- Job: the fixed half of a zero mark on a robot's tool axis. A fitter lines it up with a turning plate by eye.
- Datum: midway between two M3 threads, 9 apart and 5 deep, in a flat on the reducer housing. The flat is 18.4 wide and lies 42 from the axis.
- The turning plate is 2 mm thick, with its outer face 13 out from the flat. Its upper edge is 13 below the datum, with a notch 3 wide in the middle.
- Screw heads on the housing's flange end 15.5 above the datum.
- No load but knocks and wiping.
- Oil mist and dust.
- Needed: 400 a year.

Two marks can be read without parallax only if they lie in one plane and close together. The block is therefore 13 mm high, flush with the plate's outer face, and reaches 12 mm down, which leaves a gap of 1 mm.

It is 18 mm wide, to sit within the flat, and 24 long, which stays 3.5 mm clear of the screw heads above. The tick is a slot 3 mm wide and 1 deep, as wide as the notch, running in from the lower end. At 55 mm from the axis, an error of 0.2 mm by eye is 0.2°.

The screw heads sink 3 mm, so nothing stands proud. The block is milled from 6061 bar, which resists the oil and wiping.

The model, in CadQuery:

```python
"""Zero block, lying on its back. The origin is the datum between the two threads; z points out from the flat, and y up, away from the turning plate."""

import cadquery as cq

CLEARANCE = {3: 3.4, 4: 4.5, 5: 5.5, 6: 6.6, 8: 9, 10: 11, 12: 13.5, 14: 15.5}
SHEET = 2
ZERO_WIDE, ZERO_SCREWS, TICK, HOUSING_FLAT, TOOL_FLAT = 18, 9, 3, 42, 53  # the tool axis is at zero when the plate's notch lines up with the block's tick

ZERO_SPOTS = [(-ZERO_SCREWS / 2, 0), (ZERO_SCREWS / 2, 0)]
ZERO_BLOCK = (ZERO_WIDE, 24, TOOL_FLAT + SHEET - HOUSING_FLAT)

block = cq.Workplane("XY").box(*ZERO_BLOCK, centered=(True, True, False)).edges("|Z").fillet(1)

# screw seats and screw holes
block = block.faces(">Z").workplane(origin=(0, 0, 0)).pushPoints(ZERO_SPOTS).cboreHole(CLEARANCE[3], 6.5, 3)

# tick
result = (
    block.faces(">Z")
    .workplane(origin=(0, 0, 0))
    .center(0, 2 - ZERO_BLOCK[1] / 2)
    .slot2D(6 + TICK, TICK, 90)
    .cutBlind(-1)
)
```
